Above the operator's console of a driverless truck, a housing must cover a steel post and its cables and hold a forward-looking camera.

1. It stands on the console's flat top, 356 mm wide and 190 mm deep, and stays there for good. Its back lies in the console's rear plane, where a removable sheet closes it.
2. The post, 60 mm wide and 40 mm deep, stands inside against that plane.
3. A laser scanner hangs above; its underside is 342 mm over the console.
4. The camera looks out 198 mm above the console. Its face is 90 × 25 mm, its corners rounded to a 9 mm radius, and stands 6 mm ahead of two ears with M4 threads 106 mm apart. Over the ears it is 118 mm wide, and it goes in from behind.
5. No load but the camera's 80 g and a hand's push. 300 a year.

With its back open, the housing can be a single channel: a front and two sides in 2 mm DC01, laser-cut flat and bent along two lines. It needs no seam of its own.

It is 330 mm high, which leaves room for a cap under the scanner, and 130 mm deep. That gives 88 mm between front wall and post for the camera, its plug and the cables. The width tapers from 184 mm at the foot to 124 mm at the top, so the bend lines slant. At the camera's height about 144 mm remain inside, enough for its ears.

The window is 91 × 26 mm with rounded corners, 0.5 mm clear all round, and the camera's face stands 4 mm out of it. Two 4.5 mm holes beside it pass the M4 screws.

CAD program (FreeCAD, mm):

```python
"""Column. A tapered channel: the front with two sides folded back along slanted lines.

z = 0 is the console's top, and y = 0 the front's outer face; the console's rear plane is y = 130.
"""

import math
import FreeCAD as App
import Part
from FreeCAD import Vector

CLEAR = {3: 3.4, 4: 4.5, 5: 5.5, 6: 6.6, 8: 9, 10: 11, 12: 13.5, 16: 17.5}
CAMERA, CAMERA_EARS = (90, 25, 25), 106
SKIN_T = 2
TOWER_BACK = -230
CONSOLE_Z = 1670
COLUMN_X, COLUMN_Y, COLUMN_Z, HIGH_CAMERA_Z = (92, 62), -360, 2000, 1868
X = Vector(1, 0, 0)
Y = Vector(0, 1, 0)
Z = Vector(0, 0, 1)


def strip(width, depth, r, t, z):
    """The section of a bent sheet, with its outer corner at x = y = 0."""
    inner = r - t
    diagonal = math.sqrt(0.5)
    outer_mid = Vector(-r + r * diagonal, r - r * diagonal, z)
    inner_mid = Vector(-r + inner * diagonal, r - inner * diagonal, z)
    a, b = Vector(-width, 0, z), Vector(-r, 0, z)
    c, d = Vector(0, r, z), Vector(0, depth, z)
    e, f = Vector(-t, depth, z), Vector(-t, r, z)
    g, h = Vector(-r, t, z), Vector(-width, t, z)
    edges = [
        Part.LineSegment(a, b).toShape(),
        Part.Arc(b, outer_mid, c).toShape(),
        Part.LineSegment(c, d).toShape(),
        Part.LineSegment(d, e).toShape(),
        Part.LineSegment(e, f).toShape(),
        Part.Arc(f, inner_mid, g).toShape(),
        Part.LineSegment(g, h).toShape(),
        Part.LineSegment(h, a).toShape(),
    ]
    return Part.Face(Part.Wire(edges))


def camera_window(z, t):
    w, h = CAMERA[0] + 1, CAMERA[1] + 1
    window = Part.makeBox(w, t, h, Vector(-w / 2, 0, z - h / 2))
    window = window.makeFillet(8, [e for e in window.Edges if e.BoundBox.YLength > t / 2])
    ears = [Part.makeCylinder(CLEAR[4] / 2, t, Vector(x, 0, z), Y) for x in (-CAMERA_EARS / 2, CAMERA_EARS / 2)]
    return [window, *ears]


(x0, x1), high, deep, r = COLUMN_X, COLUMN_Z - CONSOLE_Z, TOWER_BACK - COLUMN_Y, 3 + SKIN_T
lean = math.degrees(math.atan2(x1 - x0, high))

side = strip(x0 + 20, deep, r, SKIN_T, -20).extrude(Z * (high + 60))
side.Placement = App.Placement(Vector(x0, 0, 0), App.Rotation(Y, lean))
side = side.common(Part.makeBox(x0 + 5, deep + 2, high, Vector(0, -1, 0)))

column = side.fuse(side.mirror(Vector(0, 0, 0), X)).removeSplitter()
column = column.cut(camera_window(HIGH_CAMERA_Z - CONSOLE_Z, SKIN_T))

result = column
Part.show(result)
```
